- Four of these guide a robot's lifting deck; 1,200 a year.
- Datum: the top of a folded 5 mm steel flange, on the post's axis, z up. The flange may be slightly out of square.
- Flange: 33.5 mm hole and four M5 threads on a 49 mm circle.
- A 20 mm post hangs from the deck and slides 60 mm through the housing. Its M8 screw has a 10 mm hole in the deck, and is tightened only after the deck has been run up and down.
- Bearing: self-aligning bush, 35 mm outside, 12 mm wide outer ring. Its 29 mm ball is 16 mm wide, so it stands out 2 mm above and below the ring.
- Lower stop: the deck's underside comes down to z 89, onto a 3 mm rubber ring of 30 × 40 mm.
- Upper stop: a collar on the post carries a 3 mm rubber ring, 21 × 30 mm. Its top rises to z −4.
- Side load: 200 N normally, 800 N if one housing takes it all.

The two stops set the length. Less its rubber ring, the deck's lowest position puts the top face at z 86. The upper stop needs a face at z −4, so a 32 mm spigot reaches down into the flange's hole.

The bush sits at the very top, in a 35 mm H7 seat 12 mm deep. Only this one bush touches the post. A flange that is half a degree out of square tilts the housing and moves the bush 0.7 mm aside. The bush swivels, and the post can shift 1 mm each way before it is tightened, so the deck does not bind. Below it the bore is 25 mm, 2.5 mm clear of the post all round.

The load is small: 800 N at the bush, 72 mm above the foot flange, bends the 40 mm body with 58 N m, or 11 MPa. Aluminium 6061 carries that easily and turns quickly. All surfaces but the four screw holes are round, so it is a lathe part. Body, bore and seat are cut in one chucking, which keeps them in line.

The model, in build123d:

```python
"""Guide housing. Holds one self-aligning bush in an H7 seat, so that it may lean with the folded flange; its ends take the stop rings."""

import math
from build123d import *

CLEAR = {2.5: 2.9, 3: 3.4, 4: 4.5, 5: 5.5, 6: 6.6, 8: 9, 10: 11}  # ISO 273 clearance holes
HEIGHT = 295
PLATE_T = 8
MAT_T = 2
PLATE_Z = HEIGHT - MAT_T - PLATE_T
GIRDER_TOP = 184
LADDER_T = 12
LADDER_Z = PLATE_Z - LADDER_T
STOP_T = 3  # rubber rings, which are just met at the ends of the deck's stroke
GUIDE_D, GUIDE_FLANGE, GUIDE_FLANGE_T, GUIDE_PCD, GUIDE_BORE = 40, 58, 8, 49, 25
GUIDE_SPIGOT_D, GUIDE_SPIGOT = 32, 4
GUIDE_BUSH_D = 35
GUIDE_BUSH_W = 12
GUIDE_BALL = 29
GUIDE_H = LADDER_Z - GIRDER_TOP - STOP_T


def ring(diameter, angles):
    return [(diameter / 2 * math.cos(math.radians(a)), diameter / 2 * math.sin(math.radians(a))) for a in angles]


DIAGONALS = range(45, 360, 90)
GUIDE_HOLES = ring(GUIDE_PCD, DIAGONALS)


def circles(points, diameter, mode=Mode.SUBTRACT):
    """Circles at the points, in the open sketch."""
    with Locations(*points):
        Circle(diameter / 2, mode=mode)


def half_section(*points):
    """The (radius, z) outline of a turned piece, ready to revolve about Z."""
    with BuildSketch(Plane.XZ) as section:
        Polygon(*points, align=None)
    return section.sketch


GUIDE_SEAT_Z = GUIDE_H - GUIDE_BUSH_W
GUIDE_BELOW = [(GUIDE_SPIGOT_D / 2 - 0.5, -GUIDE_SPIGOT), (GUIDE_SPIGOT_D / 2, 0.5 - GUIDE_SPIGOT), (GUIDE_SPIGOT_D / 2, 0), (GUIDE_FLANGE / 2, 0)]
GUIDE_ABOVE = [(GUIDE_FLANGE / 2, GUIDE_FLANGE_T), (GUIDE_D / 2, GUIDE_FLANGE_T), (GUIDE_D / 2, GUIDE_H - 0.5), (GUIDE_D / 2 - 0.5, GUIDE_H)]
GUIDE_INSIDE = [(GUIDE_BORE / 2 + 0.5, -GUIDE_SPIGOT), (GUIDE_BORE / 2, 0.5 - GUIDE_SPIGOT), (GUIDE_BORE / 2, GUIDE_SEAT_Z - 3), (GUIDE_BALL / 2 + 1, GUIDE_SEAT_Z),
                (GUIDE_BUSH_D / 2, GUIDE_SEAT_Z), (GUIDE_BUSH_D / 2, GUIDE_H - 0.5), (GUIDE_BUSH_D / 2 + 0.5, GUIDE_H)]

with BuildPart() as housing:
    revolve(half_section(*GUIDE_BELOW, *GUIDE_ABOVE, *GUIDE_INSIDE[::-1]), Axis.Z)
    with BuildSketch():
        circles(GUIDE_HOLES, CLEAR[5], Mode.ADD)
    extrude(amount=GUIDE_FLANGE_T, mode=Mode.SUBTRACT)

result = housing.part
```
